This block closes a small drone's tail, 3,000 a year, between two plates and round two posts, 4.5 mm thick, 22 mm tall and 25 mm apart. From the midpoint of the posts' feet (y forward, z up, mm) it carries a video antenna's 6 mm collar through (−12.2, 17.3), pointing back and 40° up, with two M2 screws 12.4 apart; a radio aerial across at (−12.8, 4.7), its middle 4.9 thick and 28 long, its end caps 4.2; an 18 × 10 × 3 receiver; and a satellite holder, 24.6 wide, on a 4.5 mm cross axle at (−21.2, 4), 33.4 long with a screw in each end. The holder's two toes, 6 wide, rest level with the axle, 3.5 to 5.9 ahead of it, and press with 39 N together in hard landings; crashes must not crack the block, and blade tips pass 23 mm from the middle.

One TPU moulding can grip all these things and spring back after a crash. At 3,000 a year it pays for a mould with slides.

- **Posts:** the sleeves' bores taper from 4.9 mm to 4.5 mm, which gives draft and a snug top.
- **Antenna:** the 2 mm hood has a sloping face square to the antenna, with a 6.3 mm hole.
- **Aerial:** round windows of 4.6 mm let the 4.2 mm caps through and squeeze the 4.9 mm middle.
- **Receiver:** it slides into two grooves, behind 0.6 mm barbs.
- **Holder:** the cheeks are 33.8 mm across, so screws seated on the 33.4 mm axle squeeze each by 0.2 mm and give friction. Ledges under the toes carry 39 N on 29 mm², or 1.3 MPa.

The block is 16.9 mm to each side, 6 mm inside the blade tips. Pockets from below hollow the hood's sides, where solid TPU would sink.

The model, in CadQuery:

```python
"""Tail block. Sleeves on the rear standoffs, antenna hood and the holder's cheeks. 95A TPU.

The origin lies 51 mm ahead of the midpoint of the posts' feet and 3 mm below it; y forward, z up.
"""

from math import cos, radians, sin, tan
import cadquery as cq

BOTTOM_T = 3
STANDOFF_L = 22
ROOF_Z = BOTTOM_T + STANDOFF_L
REAR_POST = (12.5, -51)
M2_CLEAR = 2.2
WINDOW_R = 0.8
POST_BORE = 4.9
CORE_DRAFT = 0.5
PLAY, GRIP, LIP = 0.15, 0.3, 0.6  # the block's room round what lies in it, its squeeze on what it grips, and its barbs
TAIL_X, TAIL_FRONT_Y, TAIL_GAP_X, HOOD_X, HOOD_WALL, HOOD_GAP_X = 16.9, -47.4, 9.3, 13.1, 2, 8.1
TAIL_COLUMN = [(TAIL_GAP_X, TAIL_FRONT_Y), (15.2, TAIL_FRONT_Y), (TAIL_X, -49.2), (TAIL_X, -54), (HOOD_X, -58), (TAIL_GAP_X, -58)]
TAIL_CHEEK = [(-50, 3), (-50, 14), (-55, 14), (-58, 12), (-72.4, 12), (-76, 9), (-76, 5), (-74.2, 3)]
TAIL_STEP = {13: [(-54, 11.9), (-54, 22), (-58, 22), (-65.5, 14.6), (-65.5, 11.9)],
             15.3: [(-54, 11.9), (-54, 20.7), (-57.3, 20.7), (-62.9, 14), (-62.9, 11.9)]}
HOOD_Z, HOOD_BACK_Y = 12, -67.5
BAR_Y, BAR_Z, TAB_W, TAB_Y = (-68.4, -64), 5.2, 4.8, -59.8
AERIAL_AT, AERIAL_RISE, AERIAL_SCREWS = (-63.2, 20.3), 40, 12.4
AERIAL_COLLAR = (6, 6.5)
AERIAL_SINK = (4, 0.5)
DIPOLE_AT = (-63.8, 7.7)
DIPOLE_WINDOW = 4.6
WINDOW_GRIP = 2
RECEIVER, RECEIVER_FRONT = (18, 10, 3), TAIL_FRONT_Y - 0.9
RECEIVER_AT = (RECEIVER_FRONT - RECEIVER[1] / 2, ROOF_Z - HOOD_WALL - RECEIVER[2])
HOLDER_W = 24.6
HOLDER_PIVOT = (-72.2, 7)
TOE_W = 6
TOE_ROOT = 3.2
LEDGE_Y = HOLDER_PIVOT[0] + TOE_ROOT + GRIP
PIVOT_HOLE = 4.6


def side(points, x=0):
    """A side outline (y, z) at that x; it extrudes toward +x."""
    return cq.Workplane("YZ", origin=(x, 0, 0)).polyline(points).close()


def flare(length, angle):
    """How far a lead-in of that length opens on each side."""
    return length * tan(radians(angle))


def post_bore(place):
    """A sleeve's bore, drafted: wide where the standoff enters, snug at the top."""
    return cq.Solid.makeCone(
        POST_BORE / 2, POST_BORE / 2 - flare(STANDOFF_L, CORE_DRAFT), STANDOFF_L, pnt=cq.Vector(*place, BOTTOM_T)
    )


AERIAL_PLACE = cq.Plane(
    origin=(0, *AERIAL_AT), xDir=(1, 0, 0), normal=(0, -cos(radians(AERIAL_RISE)), sin(radians(AERIAL_RISE)))
)


def hood_side(inset, front):
    """The hood's side outline; its sloping face is square to the antenna."""
    y, z = AERIAL_AT[0] + inset * cos(radians(AERIAL_RISE)), AERIAL_AT[1] - inset * sin(radians(AERIAL_RISE))
    lean, top, back = sin(radians(AERIAL_RISE)) / cos(radians(AERIAL_RISE)), ROOF_Z - inset, HOOD_BACK_Y + inset
    return [(front, HOOD_Z), (front, top), (y + (top - z) * lean, top), (back, z + (back - y) / lean), (back, HOOD_Z)]


def receiver_room():
    """Two grooves under the hood, each with a barb at its mouth"""
    x, rear = (RECEIVER[0] - GRIP) / 2, RECEIVER_FRONT - RECEIVER[1]
    half = [(0, rear), (x, rear), (x, RECEIVER_FRONT), (x - LIP, RECEIVER_FRONT), (x - LIP, TAIL_FRONT_Y - LIP),
            (x, TAIL_FRONT_Y), (0, TAIL_FRONT_Y)]
    return cq.Workplane("XY", origin=(0, 0, RECEIVER_AT[1])).polyline(half).close().extrude(RECEIVER[2])


def cheek_holes():
    """Through the right cheek: the pivot's hole, and the dipole's window, round inside and square outside."""
    pivot = cq.Workplane("YZ", origin=(HOLDER_W / 2, *HOLDER_PIVOT)).circle(PIVOT_HOLE / 2).extrude(TAIL_X)
    inside = (
        cq.Workplane("YZ", origin=(HOLDER_W / 2 - TOE_W, *DIPOLE_AT))
        .circle(DIPOLE_WINDOW / 2)
        .extrude(TOE_W + WINDOW_GRIP)
    )
    outside = (
        cq.Workplane("YZ", origin=(HOLDER_W / 2 + WINDOW_GRIP, *DIPOLE_AT))
        .rect(DIPOLE_WINDOW + PLAY, DIPOLE_WINDOW + PLAY)
        .extrude(TAIL_X)
        .edges("|X").fillet(WINDOW_R)
    )
    return pivot.union(inside).union(outside)


column = cq.Workplane("XY", origin=(0, 0, BOTTOM_T)).polyline(TAIL_COLUMN).close().extrude(STANDOFF_L)
cheek = (
    side(TAIL_CHEEK, HOLDER_W / 2)
    .extrude(TAIL_X - HOLDER_W / 2)
    .faces(">X").edges()
    .filter(lambda e: e.Center().y < REAR_POST[1] - 4 and e.Center().z > BOTTOM_T + 0.1)
    .chamfer(0.8)
)
hood = side(hood_side(0, TAIL_FRONT_Y)).extrude(HOOD_X)
step = cq.Workplane(
    obj=cq.Solid.makeLoft(
        [cq.Wire.makePolygon([cq.Vector(x, y, z) for y, z in points], close=True) for x, points in TAIL_STEP.items()],
        True,
    )
)

tail = (
    column.union(cheek).union(hood).union(step)
    .cut(side(hood_side(HOOD_WALL, TAIL_FRONT_Y)).extrude(HOOD_GAP_X))
    .cut(cq.Workplane(obj=post_bore(REAR_POST)))
    .cut(receiver_room())
)

# the bar with its tab under the dipole, and at its end the ledge that a toe of the holder bears on
bar = (
    cq.Workplane("XY", origin=(0, 0, BOTTOM_T))
    .polyline([(0, BAR_Y[0]), (HOLDER_W / 2, BAR_Y[0]), (HOLDER_W / 2, BAR_Y[1]), (TAB_W / 2, BAR_Y[1]), (TAB_W / 2, TAB_Y), (0, TAB_Y)])
    .close()
    .extrude(BAR_Z - BOTTOM_T)
)
ledge = cq.Workplane("XY", origin=(HOLDER_W / 2 - TOE_W, LEDGE_Y, BOTTOM_T)).box(
    TOE_W, BAR_Y[1] - LEDGE_Y, HOLDER_PIVOT[1] - BOTTOM_T, centered=False
)
tail = tail.union(bar).union(ledge).cut(cheek_holes())

tail = (
    tail.copyWorkplane(cq.Workplane(AERIAL_PLACE))
    .pushPoints([(0, 0)])
    .hole(AERIAL_COLLAR[0] + 2 * PLAY, HOOD_WALL + 0.1)
    .pushPoints([(AERIAL_SCREWS / 2, 0)])
    .cboreHole(M2_CLEAR, AERIAL_SINK[0], AERIAL_SINK[1], HOOD_WALL + 0.1)
    .mirror("YZ", (0, 0, 0), union=True)
)

result = tail
```
